We need 600 floors a year for a resistor box. The floor closes the box from below, lets air in when the box stands on an open frame, and carries three terminal blocks and the ties of the cables.

All positions are from the middle of the box, length first.
- It lies on the two end panels' foot flanges, whose inner edges are at ±317.5 mm. The panels' inner faces are at ±365.5.
- M5 studs rise from the flanges at (±336.5, ±100) and (336.5, -55). Serrated nuts with 11.8 mm flanges hold the floor down on them and earth it.
- 3/8 in floor bolts pass at (±336.5, ±171.5).
- The blocks are 25 mm wide and stand at (262, -100), (262, 100) and (302, 100). Each is held by two M5 studs 88 mm either side of its middle, flush underneath.
- The side covers' bottom lips end at ±215.5 across.

No gap may pass a 12.5 mm ball. Parts of the floor may reach 175 C.

The floor spans 635 mm between the flanges with little load, so 1.5 mm DC01 is enough once both long edges are folded up into 13 mm lips. It measures 716 x 412 mm. That leaves 7.5 mm to each end panel and 9.5 mm to each cover lip, both too narrow for the ball.

The mesh has 21 x 30 holes of 22 x 9.5 mm, with webs of at least 3.2 mm, twice the sheet. Cable ties thread through the same holes. The field is shifted 42 mm away from the terminal end, where the sheet stays whole under the blocks. Six 5 mm holes take press-in studs whose heads end flush, so nothing sticks out below.

Holes of 7 mm over the M5 studs and 13 mm over the floor bolts let the sheet drop on without a fight. The 13 mm holes lie over the flanges and are filled by their bolts, so they don't pass the ball either. A cluster punch makes many mesh holes at a stroke. The sheet is levelled afterwards, because so much punching bows it, then folded and powder coated. The powder must be a heat-resisting silicone one, as common polyester doesn't last at 175 C. A 14 mm circle round each of the five 7 mm holes is masked on top, so that the nuts sit on bare steel and earth the floor.

The part in CadQuery (millimetres):

```python
"""Bottom screen."""

import cadquery as cq

MOUNT_GRID = (673, 343)
SCREEN_T = 1.5
LIP = 13
SCREEN_L, SCREEN_W, STUD_SPAN, EARTH_Y = 716, 412, 200, -55
SCREEN_HOLE, SCREEN_MOUNT_D = 7, 13
MESH_HOLE, MESH_PITCH, MESH_COUNT, MESH_X = (22, 9.5), (25.4, 12.7), (21, 30), -42
BLOCK_X = 262
BLOCK_Y = 100
TAP_PITCH = 40
BLOCK_FIXING = 176
BLOCKS = ((BLOCK_X, -BLOCK_Y), (BLOCK_X, BLOCK_Y), (BLOCK_X + TAP_PITCH, BLOCK_Y))  # neutral, taps, earth
STUD_D = 5


def channel(width, lip, length, t):
    """Sheet on z = 0 with two edges folded up, running along x."""
    inside = (
        cq.Workplane("XY")
        .box(length, width - 2 * t, lip, centered=(True, True, False))
        .edges("|X and <Z")
        .fillet(t)
        .translate((0, 0, t))
    )
    return (
        cq.Workplane("XY")
        .box(length, width, lip, centered=(True, True, False))
        .edges("|X and <Z")
        .fillet(2 * t)
        .cut(inside)
    )


block_fixings = [(x, y + side * BLOCK_FIXING / 2) for x, y in BLOCKS for side in (-1, 1)]

screen = (
    channel(SCREEN_W, LIP, SCREEN_L, SCREEN_T)
    .rarray(*MOUNT_GRID, 2, 2)
    .circle(SCREEN_MOUNT_D / 2)
    .cutBlind(SCREEN_T)
    .rarray(MOUNT_GRID[0], STUD_SPAN, 2, 2)
    .circle(SCREEN_HOLE / 2)
    .cutBlind(SCREEN_T)
    .pushPoints([(MOUNT_GRID[0] / 2, EARTH_Y)])
    .circle(SCREEN_HOLE / 2)
    .cutBlind(SCREEN_T)
    .pushPoints(block_fixings)
    .circle(STUD_D / 2)
    .cutBlind(SCREEN_T)
)

mesh = (
    cq.Workplane("XY", origin=(MESH_X, 0, -SCREEN_T))
    .rarray(*MESH_PITCH, *MESH_COUNT)
    .rect(*MESH_HOLE)
    .extrude(3 * SCREEN_T)
)

result = screen.cut(mesh)
```
